Design the fixed stub axle for a rover's driven wheel, six a year. Measured from its inner end, it stands in a 12 mm bore, chamfered 1 mm at both ends, through a 28 mm thick aluminium block, where an M5 screw from the side locks it at 14 mm; the wheel's two 6000 bearings (10 mm bore, inner ring 15.1 mm outside, 0.3 mm corner) lie at 55 to 63 mm and 83 to 91 mm, with a spacer between their inner rings, and a washer and M5 screw clamp them from the outer end. The wheel's middle is at 74 mm, where a kerb strikes with 980 N across the axle, and the place is wet and muddy.

At the block's outer face the kerb bends the axle with 980 N × 46 mm = 45 N m. In a 12 mm shank that is 265 MPa, and I estimate about 510 MPa in the fillet. At the inner bearing it is 980 × 19 mm on a 10 mm journal, 190 MPa before the small fillet raises it. 42CrMo4 as sold, with at least 750 MPa proof stress, carries both without later heat treatment.

The axle is turned from 16 mm bar, and the full diameter stays as a collar against the block. It narrows to 14 mm at the bearing, so it touches only the inner ring. The fillets are 0.8 mm at the block and 0.3 mm at the bearing, the most its corner allows.

The end stops at 90.7 mm, 0.3 mm inside the outer bearing, so the washer clamps the rings and not the axle. The locking screw's tip stands in a pocket 2 mm deep and holds by shape. Nickel plating keeps off rust.

CAD program (build123d, mm):

```python
"""Drive axle."""

from build123d import *

ARM_X = 200
BLOCK_W = 28
WHEEL_X = 260
WHEEL_BEARINGS = (-19, 9)
AXLE_D, AXLE_SHOULDER, AXLE_FIT, JOURNAL_R = 10, 14, 0.02, 0.3  # the fillet fits the 6000 bearing's corner
SHANK_D = 12
SHANK_R = 0.8
AXLE_BAR = 16
POCKET_DEEP, POCKET_PLAY = 2, 0.2  # the locking screw's tip stands in a pocket of the axle
BEARING_W = 8
UP = (Align.CENTER, Align.CENTER, Align.MIN)
PITCH = {3: 0.5, 4: 0.7, 5: 0.8, 6: 1}
X = Vector(1, 0, 0)
Z = Vector(0, 0, 1)


def at(origin, z=Z, x=None):
    return Plane(origin=origin, x_dir=x, z_dir=z).location


AXLE_THREAD = 12
BREAK = 0.5


def tapped_end(d, depth, z, way):
    """The corners of a tapped hole in a turned piece's end at z, from its mouth to the drill's point."""
    core, deep = (d - PITCH[d]) / 2, depth + 4
    return [(d / 2, z), (d / 2, z + way * depth), (core, z + way * depth), (core, z + way * deep), (0, z + way * (deep + 0.6 * core))]


AXLE_FROM = ARM_X - BLOCK_W / 2
DRIVE_SEAT, DRIVE_END = WHEEL_X + WHEEL_BEARINGS[0] - AXLE_FROM, WHEEL_X + WHEEL_BEARINGS[1] + BEARING_W - 0.3 - AXLE_FROM
SHANK_FLOOR = SHANK_D / 2 - POCKET_DEEP
DRIVE_POCKETS = [(1, SHANK_FLOOR, BLOCK_W / 2, 5 + POCKET_PLAY)]  # side along x, floor, z and diameter
seat = DRIVE_SEAT
end = DRIVE_END
tip = tapped_end(5, AXLE_THREAD, DRIVE_END, -1)
pockets = DRIVE_POCKETS

shank, journal, bar, shoulder = (SHANK_D - AXLE_FIT) / 2, (AXLE_D - AXLE_FIT) / 2, AXLE_BAR / 2, AXLE_SHOULDER / 2
with BuildPart() as axle:
    with BuildSketch(Plane.XZ) as half:
        Polygon((0, 0), (shank - BREAK, 0), (shank, BREAK), (shank, BLOCK_W), (bar, BLOCK_W), (bar, seat - bar + shoulder), (shoulder, seat), (journal, seat), (journal, end - BREAK), (journal - BREAK, end), *tip, align=None)
        for corner, radius in (((shank, BLOCK_W), SHANK_R), ((journal, seat), JOURNAL_R)):
            fillet(half.vertices().sort_by_distance(corner)[0], radius)
    revolve(axis=Axis.Z)
    for side, floor, z, across in pockets:
        with Locations(at((side * floor, 0, z), X * side)):
            Cylinder(across / 2, AXLE_D, align=UP, mode=Mode.SUBTRACT)

result = axle.part
```
